Each holder fixes a lens and a sensor board behind a round window in a plastic cover. Datum: the upright axis of the cover's rounded pod, at window height; distances run outward.

The pod's inside is a cone of 41.1 mm radius here, widening upward by 1.3°. Its wall is 3.6 mm, the window 25 mm, and its open rim lies 33.5 mm up. The lens has a flange 29 mm across and 2 mm thick, whose back must lie at 36.5 mm. The board's face must lie at 27.5 mm. The board is 30 × 38 × 1.6 mm, with screw holes 14.5 mm above and below centre and a 3.5 mm hole 11 mm aside and 7.5 mm up.

The sensor looks downward, so neither board nor holder may go in upside down. A lid lies 3 mm above the rim. From it a 15 mm rubber buffer hangs 33.5 mm out, down to 21.5 mm above centre. No screws may show outside. 720 a year.

A conical saddle, a lens seat and a hook in one small piece suit powder printing, and at 720 a year it needs no tool. PA12 takes self-tapping screws, in two 1.7 mm pilot holes.

The body is a 40 mm ring with a 22 mm bore, 1.5 mm below the buffer. Its outer end follows the pod's inside and is glued there, so nothing shows. A 32 mm land touches the wall and sets the position, and the glue fills a 0.6 mm bed round it. A 29.4 mm recess from 36.5 mm outward traps the lens flange against the wall. The back face, at 27.5 mm, sets the board's distance.

Two features prevent wrong fitting. A 2.5 mm peg enters the board's odd hole, so the board lies flat one way only. A finger beside the buffer reaches over the pod's rim, and stays 0.8 mm below the lid. Upside down, its tip meets the wall and holds the saddle off it.

CAD program (FreeCAD, mm):

```python
"""Sensor holder. About the pod's axis; its saddle is bonded to the inside of the pod."""

import math
import FreeCAD as App
import Part
from FreeCAD import Vector

CARRIER_Z = 1210
CARRIER_T = 5
CARRIER_TOP = CARRIER_Z + CARRIER_T
LID_TOP = 1328
LID_T = 2.5
LID_Z = LID_TOP - LID_T
LID_VENT = 3  # the air leaves over the crown's rim and under the lid's skirt, where nothing can drip in
CROWN_T = 3.6
CROWN_H = LID_Z - LID_VENT - CARRIER_TOP
POD_R = 45.5
POD_DRAFT = 1.3
SENSOR_Z = 1289
LENS_FLANGE_D = 29
LENS_BACK = 36.5
HOLDER_D, HOLDER_BORE, HOLDER_BACK, HOLDER_SCREW_R, HOLDER_PILOT = 40, 22, 27.5, 14.5, 1.7  # puts the sensor 12.5 behind the lens, at its focus
HOLDER_LAND_D, GLUE_FILM, GLUE_BED = 32, 0.03, 0.6  # a narrow land bears on the pod's inside, and the glue fills the bed round it
HOOK_AT, HOOK_W, HOOK_BACK, HOOK_TIP, HOOK_LIP, HOOK_PLAY = 12.5, 5, 32, 43, 1.5, 0.7  # beside the buffer, a finger reaches over the crown's rim: upside down, it holds the saddle off the wall
PEG_AT = (11, 7.5)
PEG_D = 2.5
PEG_L = 3.5
BEZEL_D = 50
X = Vector(1, 0, 0)


def blind_hole(point, d, depth):
    """The cutter of a hole that enters at point and runs along +x."""
    return Part.makeCylinder(d / 2, depth, Vector(*point), X)


def pod_radius(z):
    """Outside radius of a pod, z above the crown's underside."""
    return POD_R - (CROWN_H - z) * math.tan(math.radians(POD_DRAFT))


def pod_cone(level, offset):
    """The solid within a pod's outside, offset outward, about a point of its axis at that height above the floor."""
    reach = BEZEL_D
    low, high = (pod_radius(level - CARRIER_TOP + z) + offset for z in (-reach, reach))
    cone = Part.makeCone(low, high, 2 * reach, Vector(0, 0, -reach))
    return cone.rotated(Vector(0, 0, 0), Vector(0, 0, 1), 180)  # the seam lies away from the saddle


lip = CARRIER_TOP + CROWN_H + HOOK_PLAY - SENSOR_Z
hook_y = HOOK_AT - HOOK_W / 2
holder = Part.makeBox(HOOK_TIP - HOOK_BACK, HOOK_W, lip - HOLDER_BORE / 2, Vector(HOOK_BACK, hook_y, HOLDER_BORE / 2))
for d, gap in ((HOLDER_D, GLUE_BED), (HOLDER_LAND_D, GLUE_FILM)):
    ring = Part.makeCylinder(d / 2, POD_R, Vector(HOLDER_BACK, 0, 0), X)
    ring = ring.cut(Part.makeCylinder(HOLDER_BORE / 2, POD_R, Vector(HOLDER_BACK, 0, 0), X))
    holder = holder.fuse(ring).removeSplitter()
    holder = holder.common(pod_cone(SENSOR_Z, -CROWN_T - gap))

hook_lip = Part.makeBox(HOOK_TIP - HOOK_BACK, HOOK_W, HOOK_LIP, Vector(HOOK_BACK, hook_y, lip))

peg = Part.makeCylinder(PEG_D / 2, PEG_L, Vector(HOLDER_BACK, *PEG_AT), -X)
peg_end = HOLDER_BACK - PEG_L
peg = peg.makeChamfer(0.5, [e for e in peg.Edges if abs(e.BoundBox.XMin - peg_end) < 0.01 and abs(e.BoundBox.XMax - peg_end) < 0.01])

holder = holder.multiFuse([hook_lip, peg]).removeSplitter()
holder = holder.cut(blind_hole((LENS_BACK, 0, 0), LENS_FLANGE_D + 0.4, POD_R))
for s in (-1, 1):
    holder = holder.cut(blind_hole((HOLDER_BACK, 0, s * HOLDER_SCREW_R), HOLDER_PILOT, 7.5))

result = holder.removeSplitter()
Part.show(result)
```
